A flail mower hangs on a carrier's two lower links. Each link's ball, 35 mm wide, sits between two of these plates on a 22 mm pin. The plates also join the mower's headstock to its hood.

Datum: the pin's centre; (forward, up) in mm, with the headstock upright.
- Headstock foot: a level plate of 80 × 80 mm, its underside 45 above the pin, from −40 to 40.
- Hood: 4 mm sheet, whose sloping back runs from (119, −78) to (183, 55).
- Load per link: 12 kN forward or back, shared by two plates.
- The pin is drawn whenever the tool is changed, so the hole sees wear.
- The hood's thin sheet must not be torn at one point.

The mower strikes stones and is left outdoors. Build 400 a year.

Each plate has three places to serve, and a flat profile can reach them all: pin, foot and hood. I cut it from 10 mm S355 by laser and weld it on.

The hole is 22.4 mm, for a pin that goes in by hand. Half the link's load, 6 kN, presses on 22 × 10 mm with 27 MPa, low enough for a hole that wears. Behind the hole 25 mm of metal remains, so a backward pull shears it with 6000 / (2 × 25 × 10) = 12 MPa.

The front edge follows the hood's slope for 112 mm. That long weld is what protects the 4 mm sheet. The top edge runs level under the headstock's foot, and on toward the hood.

The lower rear corner is rounded by 30 mm, as it faces whoever couples the mower. The plate is the same on both sides of the ball, left and right.

The model, in build123d:

```python
"""Clevis plate. Two of these take each lower link, and tie the headstock to the hood's back.

It is drawn as it stands on the mower, y forward and z up. The origin lies on the rotor's axis, 385 mm ahead of the pin
and 140 mm below it, and the headstock leans 11.7 degrees forward.
"""

import math
from build123d import *

RIGHT = (1, 0, 0)


def seen(frame, point):
    """A side-view point of the frame, as (y, z) of the frame that holds it."""
    return tuple((frame * Pos(0, *point)).position)[1:]


LUG_T = 10
TILT = 5
BODY = Rot(TILT, 0, 0)
HITCH = (1473, 260)
HITCH_PIN_D = 22
MAST_LEAN = 8.7
MAST = BODY * Pos(0, *HITCH) * Rot(-MAST_LEAN, 0, 0)  # origin between the hitch pins, z up the headstock
MOWER_TILT, ROTOR_AT = 8, (1846, 302)
MOWER = Pos(0, *ROTOR_AT) * Rot(MOWER_TILT, 0, 0)
MAST_ON_MOWER = MOWER.inverse() * MAST
HOOD_TOP = 157
HOOD = [(-338, 6), (-285, 40), (-195, HOOD_TOP), (120, HOOD_TOP), (134, 122)]
ARCH_FOOT = 57
FOOT_T = 12
CUT = Mode.SUBTRACT


def outline(corners, mode=Mode.ADD):
    """Adds the face within the corners to the sketch; a corner with a radius is rounded."""
    points, runs = [Vector(c[0], c[1]) for c in corners], []
    for k, corner in enumerate(corners):
        here = points[k]
        back, on = (points[k - 1] - here).normalized(), (points[(k + 1) % len(points)] - here).normalized()
        if len(corner) < 3 or not corner[2]:
            runs.append([here])
            continue
        half = math.radians(back.get_angle(on)) / 2
        reach, sag = corner[2] / math.tan(half), corner[2] / math.sin(half) - corner[2]
        runs.append([here + back * reach, here + (back + on).normalized() * sag, here + on * reach])
    edges = []
    for run, following in zip(runs, runs[1:] + runs[:1]):
        if len(run) == 3:
            edges.append(Edge.make_three_point_arc(*run))
        if (following[0] - run[-1]).length > 1e-6:
            edges.append(Edge.make_line(run[-1], following[0]))
    face = Face(Wire(edges))
    add(face if face.normal_at().Z > 0 else -face, mode=mode)


def discs(d, centres, mode=Mode.ADD):
    with Locations(*centres):
        Circle(d / 2, mode=mode)


def holes(d, centres):
    discs(d, centres, CUT)


def on_mast(ahead, up):
    """A point of the headstock's frame in the mower's side view."""
    return seen(MAST_ON_MOWER, (ahead, up))


def square_to(a, b, share):
    """The plane of a folded sheet's face that runs from a to b in the side view; its x is the machine's."""
    origin = Vector(0, *a) + (Vector(0, *b) - Vector(0, *a)) * share
    return Plane(origin, x_dir=RIGHT, z_dir=Vector(RIGHT).cross(Vector(0, *b) - Vector(0, *a)))


under = ARCH_FOOT - FOOT_T
low, high = (tuple(square_to(*HOOD[1:3], share).origin)[1:] for share in (0.14, 0.9))
with BuildPart() as part:
    with BuildSketch(Plane.YZ):
        outline([on_mast(-36, under), on_mast(70, under), high, low, (*on_mast(-36, -40), 30)])
        holes(HITCH_PIN_D + 0.4, [on_mast(0, 0)])
    extrude(amount=LUG_T)

result = part.part
```
